Three joints of a disposal robot are driven by a worm with a gearmotor in line behind it. We need one piece that joins motor and housing in all three.

Datum: the outer face of the worm's near bearing, z toward the motor.
- Housing bore 26 mm, with M4 clearance holes on opposite sides at z = 6.
- Bearing 10 mm bore, 19 or 26 mm outside. Its inner ring reaches 15.1 mm diameter and must turn freely.
- The worm's tail, 10 mm thick, reaches z = 7.
- Motor face at z = 12, with an 11 mm pilot 2 mm long and four M2.5 threads, 6 mm deep, on an 18 mm circle. They lie 45 degrees from the line of the M4 holes.

The worm pushes on the bearing with up to 2 kN. The room is greased and closed. 75 a year.

The piece has to centre the motor, back the bearing's outer ring and pass 2 kN into the housing. All its main faces are round, so I turn it from 6061 bar: 25.95 mm outside for the 26 mm bore, 12 mm long, with an 11 mm bore that takes the motor's pilot and clears the worm's tail by 0.5 mm all round.

The bearing face is relieved 0.8 mm deep out to 17 mm. That clears the 15.1 mm inner ring, and the rim beyond still lands on the outer ring of either bearing.

The four M2.5 heads must not touch the bearing, so they sink into 5 mm counterbores 4 mm deep. A 12 mm screw then enters the motor by 4 mm. An M4 thread runs right across at mid-length, between those screws, and takes one screw from each side. At 2 kN each carries 1 kN, about 114 MPa on its stress area of 8.8 mm².

CAD program (FreeCAD, mm):

```python
"""Motor adapter. z runs toward the motor from the small worm's middle: the bearing's outer face, the brief's datum, lies at z = 20."""

import math
import FreeCAD as App
import Part
from FreeCAD import Vector

X, Z = Vector(1, 0, 0), Vector(0, 0, 1)  # x: along the M4 thread


def polar(radius, degrees):
    return radius * math.cos(math.radians(degrees)), radius * math.sin(math.radians(degrees))


def ring_of(count, diameter, start=0):
    return [polar(diameter / 2, start + 360 * k / count) for k in range(count)]


LEAD_IN = 0.4
RUN = 0.05  # play of running and clamped fits, on the diameter
CLEARANCE = {2.5: 2.9, 3: 3.4, 4: 4.5, 5: 5.5, 6: 6.6, 8: 9}
CAP_HEAD = {2.5: 4.5, 3: 5.5, 4: 7, 5: 8.5, 6: 10, 8: 13}
SMALL_WORM = (1.25, 15, 30)
ELBOW_WORM = (2, 20, 30)
WORM_SHAFTS = {SMALL_WORM: (10, 15, 20, 11.7, "71800"), ELBOW_WORM: (13, 20, 28, 14.6, "7000")}  # thread, shoulder and end from the middle; neck; bearings
ADAPTER_LENGTH = 12
WORM_END = WORM_SHAFTS[SMALL_WORM][2]
MOTOR_FACE = WORM_END + ADAPTER_LENGTH
ADAPTER_D = 26
ADAPTER_RELIEF = 17
ADAPTER_MIDDLE = WORM_END + ADAPTER_LENGTH / 2
ADAPTER_SCREWS = ring_of(4, 18, 45)


def at_z(z, points):
    return [Vector(x, y, z) for x, y in points]


def lathe(points):
    """The solid of a half section, given as (radius, z)."""
    corners = [Vector(r, 0, z) for r, z in points]
    face = Part.Face(Part.makePolygon([*corners, corners[0]]))
    return face.revolve(Vector(0, 0, 0), Z, 360)


def drill(points, into, diameter, depth):
    return [Part.makeCylinder(diameter / 2, depth, p, into) for p in points]


def counterbore(points, into, size, sunk, depth):
    wide = CAP_HEAD[size] + 0.5
    return drill(points, into, wide, sunk) + drill(points, into, CLEARANCE[size], depth)


# z from the small worm's middle
outer = (ADAPTER_D - RUN) / 2
relief = ADAPTER_RELIEF / 2
bore = 11 / 2
relief_end = WORM_END + 0.8

# Proud corners are chamfered.
adapter = lathe([
    (relief, WORM_END),
    (outer - LEAD_IN, WORM_END),
    (outer, WORM_END + LEAD_IN),
    (outer, MOTOR_FACE - LEAD_IN),
    (outer - LEAD_IN, MOTOR_FACE),
    (bore + LEAD_IN, MOTOR_FACE),
    (bore, MOTOR_FACE - LEAD_IN),
    (bore, relief_end + LEAD_IN),
    (bore + LEAD_IN, relief_end),
    (relief, relief_end),
])

cutters = counterbore(at_z(WORM_END, ADAPTER_SCREWS), Z, 2.5, 4, MOTOR_FACE - WORM_END)
cutters += drill([Vector(-ADAPTER_D / 2, 0, ADAPTER_MIDDLE)], X, 4, ADAPTER_D)
for cutter in cutters:
    adapter = adapter.cut(cutter)

result = adapter.removeSplitter()
Part.show(result)
```
